Design the transport cap for a motor's power connector. The connector's barrel ends in an M23 thread, 23 mm over its crests and 16 mm long, with a 28 mm shoulder behind it; the contact pins end 2 mm inside the mouth. The cap keeps dirt and splashes off the pins, stays on in the carton, and comes off by hand, perhaps with gloves on. The motor's surface runs parallel to the barrel, 24 mm from its axis. Yearly need: 20,000.

Screwing a cap on and off costs time on the line, so this one is pushed on. Moulded in TPE, its bore is 22.4 mm over the innermost 3 mm, 0.6 mm under the thread, and widens to 22.8 mm just before the mouth, still 0.2 mm under. The crests bite into it, hardest at the closed end. The mouth opens to 23.8 mm to find the thread easily.

Inside it is 15.3 mm deep, so it covers nearly the whole thread and its end closes on the barrel's mouth, still 0.7 mm clear of the shoulder. The flat end is 2.2 mm thick and can't touch the pins. The sleeve's wall is about 2.5 mm.

For gloved fingers the closed end has a rim 30.5 mm across and 4 mm long with 24 flutes. That leaves 8.7 mm to the motor's surface. The mould parts just behind the rim, so the flutes and the sleeve each draw their own way.

The model, in FreeCAD:

```python
"""Connector cap. Drawn with its closed end on z = 0."""

import math
import FreeCAD as App
import Part
from FreeCAD import Vector

CORE_DRAFT = math.tan(math.radians(2))
THREAD_D = 23
CAP_D, CAP_RIM_L, CAP_SLEEVE_D, CAP_L, CAP_END, CAP_FLUTES = 30.5, 4, 27.5, 17.5, 2.2, 24

ORIGIN, AXIS_Z = Vector(0, 0, 0), Vector(0, 0, 1)


def turned(profile):
    """The solid that a profile of (r, z) sweeps about z."""
    points = [Vector(r, 0, z) for r, z in profile]
    return Part.Face(Part.makePolygon(points + points[:1])).revolve(ORIGIN, AXIS_Z, 360)


def peg(d, wide_at, narrow_at, x, slope=CORE_DRAFT):
    """A drafted round core pin that stands at x and narrows upwards."""
    length = narrow_at - wide_at
    return Part.makeCone(d / 2, d / 2 - slope * length, length, Vector(x, 0, wide_at))


grip = THREAD_D / 2 - 0.3
cap = turned([(0, 0), (CAP_D / 2 - 0.15, 0), (CAP_D / 2, CAP_RIM_L), (CAP_SLEEVE_D / 2 + 0.1, CAP_RIM_L), (CAP_SLEEVE_D / 2 - 0.1, CAP_L), (grip + 0.7, CAP_L), (grip + 0.2, CAP_L - 0.8),
              (grip, CAP_END + 3), (grip, CAP_END), (0, CAP_END)])
cap = cap.makeFillet(1, [e for e in cap.Edges if isinstance(e.Curve, Part.Circle) and e.BoundBox.ZMax < 0.01])
# the seam of the turned faces lies in a flute, so that each rib keeps one whole face
cap = cap.rotated(ORIGIN, AXIS_Z, 180 / CAP_FLUTES)

groove = turned([(5.5, -1), (8.5, -1), (7.6, 0.3), (6.4, 0.3)])
flute = peg(2.4, -0.5, CAP_RIM_L + 0.5, CAP_D / 2 + 0.6)
flutes = [flute.rotated(ORIGIN, AXIS_Z, (k + 0.5) * 360 / CAP_FLUTES) for k in range(CAP_FLUTES)]

result = cap.cut([groove] + flutes)
Part.show(result)
```
